- Grip for the sliding glass doors of a laboratory balance: two side doors and a top door, one grip on each.
- Door: 3 mm float glass with two 6.2 mm holes, 28 mm apart, in a line 9.5 mm from the door's front edge and parallel to it.
- Behind the glass lies a clamping plate 2.5 mm thick. Two 2.2 mm tapping screws, 8 mm long, come through it and the holes from inside. The plate has to press on the glass itself.
- The user pushes the door back and pulls it forward with a finger, with 3 N at most.
- Room: on the side doors, 26 mm outward from the glass.
- Gloved hands; wiped with water or 70% ethanol; 10 to 30 °C.
- Needed: 24,000 a year.

A finger has to move the door both ways, and the screws must not press on bare glass. I mould the handle in PC-ABS, with grip, foot and screw bosses in one piece. Its resistance to ethanol is to be tested.

The grip is an upright blade 40 mm long, 3.6 mm thick and 11.5 mm high, well inside the 26 mm of room. At 3 N on its tip the root sees 3 x 11.5 / (40 x 3.6² / 6) = 0.4 MPa, so the finger sets its size and not strength. A slide forms the shallow slot in its front face.

Behind the blade a foot 2 mm thick spreads the clamping force on the glass. Two bosses, 5.7 mm across, line the 6.2 mm holes and keep the steel screws off their edges. They end 0.2 mm short of the glass's far side, so the plate clamps the glass and not the bosses. The screws bite over 5.3 mm, and pillars on the foot give them that depth without a thick foot.

The model, in CadQuery:

```python
"""Handle. Stands on the glass at z = 0; its bosses line the holes and take the screws."""

from math import radians, tan
import cadquery as cq

glass = 3
handle_l = 40
handle_w = 10
handle_h = 11.5
handle_pegs = (14, 6)
boss_d = 5.7
flange_t = 2


def peg(d, z0, z1, draft=1.0):
    """A boss or core pin, d across at its tip z1 and wider by its draft at its root z0."""
    root_r = d / 2 + abs(z1 - z0) * tan(radians(draft))
    return (
        cq.Workplane("XZ")
        .polyline([(0, z0), (root_r, z0), (d / 2, z1), (0, z1)])
        .close()
        .revolve(360, (0, 0, 0), (0, 1, 0))
    )


pegs = [(s * handle_pegs[0], handle_pegs[1]) for s in (-1, 1)]
grip_slot = (33, 2.6, 7.5)  # length, width, height above the glass

handle = (
    cq.Workplane("XY")
    .center(0, 3.6 / 2)
    .rect(handle_l, 3.6)
    .extrude(handle_h, taper=1)
    .edges("|Y")
    .edges(">Z")
    .fillet(2.5)
    .edges()
    .filter(lambda e: e.Center().z > 1 and not 1 < e.Center().y < 3)
    .fillet(0.8)
)

flange = (
    cq.Workplane("XY")
    .center(0, (2 + handle_w) / 2)
    .rect(handle_l - 0.6, handle_w - 2)
    .extrude(flange_t)
    .edges("|Z")
    .fillet(1)
)
handle = handle.union(flange)

grip = (
    cq.Workplane("XZ")
    .center(0, grip_slot[2])
    .slot2D(*grip_slot[:2])
    .extrude(-1.4)
)
handle = handle.cut(grip)

for x, y in pegs:
    handle = (
        handle.union(peg(boss_d, 0, 0.2 - glass).translate((x, y, 0)))
        .union(peg(5.2, 1, 4.5, 3).translate((x, y, 0)))
        .cut(peg(1.7, -glass, 3.2, 0.5).translate((x, y, 0)))
    )

result = handle
```
